A motor's tachometer needs a laminated stator core, 10 mm thick in all. For 3,000 motors a year, design its sheet.

Inside it turns a ring magnet, 36 mm across, with six poles, at up to 4000 rpm. The output is three-phase, with three coils to a phase, each on a tooth of its own. A coil's wire bundle is 3.2 mm thick and 4.9 mm high radially, over about 1 mm of insulation, and is wound in place through the slot openings.

The core rests on three posts. Their M3 screws lie at radius 36.5 from the axis, at 30, 150 and 270 degrees, and the posts are bored to 82 mm to centre it. For timing, the core must turn by 4 degrees each way before the screws are tightened.

Three phases with three coils each make nine teeth. At 40 degrees apart and three pole pairs, neighbouring teeth are 120 electrical degrees apart, as three phases need.

I stamp the sheet from 0.5 mm M400-50A, twenty to a core. That is 60,000 a year, enough for a progressive die.

- The 37 mm bore leaves 0.5 mm of air round the magnet.
- The teeth are 5 mm wide and the slots run from radius 20 to 28. An insulated, wound tooth is about 13.5 mm across, and at the bundle's inner radius of 21.1 the space between slot centres is about 15.
- The slot openings are 2 mm wide, for the wire.
- The ring outside the slots is 4 mm wide, up to a diameter of 64.
- Three ears, 16 mm wide, reach out to 81.9 mm and centre in the posts. Their straight slots, 3.4 wide, give the 8 degrees of timing.

CAD program (CadQuery, mm):

```python
"""Tacho lamination."""

import math
import cadquery as cq

CLEAR = {2: 2.4, 2.5: 2.9, 3: 3.4, 4: 4.5, 5: 5.5, 6: 6.6, 8: 9}  # clearance holes
SHEET = 0.5
TACHO_BORE, TACHO_OD, TACHO_PILOT_D = 37, 64, 82
TACHO_TEETH, TACHO_TOOTH_W, TACHO_MOUTH, TACHO_SLOT_R, TACHO_FIRST_TOOTH = 9, 5, 2, (20, 28), 10
POST_R = 36.5
POST_ANGLE = 30
EAR_W, TIMING_RANGE = 16, 8


def timing_slots():
    """In the three ears, for the posts' screws; they are the same from either side."""
    return (
        cq.Workplane("XY")
        .polarArray(POST_R, POST_ANGLE, 360, 3)
        .slot2D(POST_R * math.radians(TIMING_RANGE) + CLEAR[3], CLEAR[3], 90)
        .extrude(SHEET)
    )


teeth = (
    cq.Workplane("XY")
    .polarArray(TACHO_SLOT_R[0], TACHO_FIRST_TOOTH, 360, TACHO_TEETH)
    .rect(TACHO_SLOT_R[0], TACHO_TOOTH_W)
    .extrude(SHEET)
)
slots = (
    cq.Workplane("XY")
    .circle(TACHO_SLOT_R[1])
    .circle(TACHO_SLOT_R[0])
    .extrude(SHEET)
    .cut(teeth)
)
mouths = (
    cq.Workplane("XY")
    .polarArray(TACHO_SLOT_R[0], TACHO_FIRST_TOOTH + 180 / TACHO_TEETH, 360, TACHO_TEETH)
    .rect(2 * TACHO_MOUTH + 1, TACHO_MOUTH)
    .extrude(SHEET)
)
sheet = (
    cq.Workplane("XY")
    .polarArray(POST_R, POST_ANGLE, 360, 3)
    .rect(EAR_W, EAR_W)
    .extrude(SHEET)
    .intersect(cq.Workplane("XY").circle(TACHO_PILOT_D / 2 - 0.05).extrude(SHEET))
    .union(cq.Workplane("XY").circle(TACHO_OD / 2).extrude(SHEET))
    .cut(cq.Workplane("XY").circle(TACHO_BORE / 2).extrude(SHEET))
    .cut(slots)
    .cut(mouths)
    .cut(timing_slots())
)

result = sheet
```
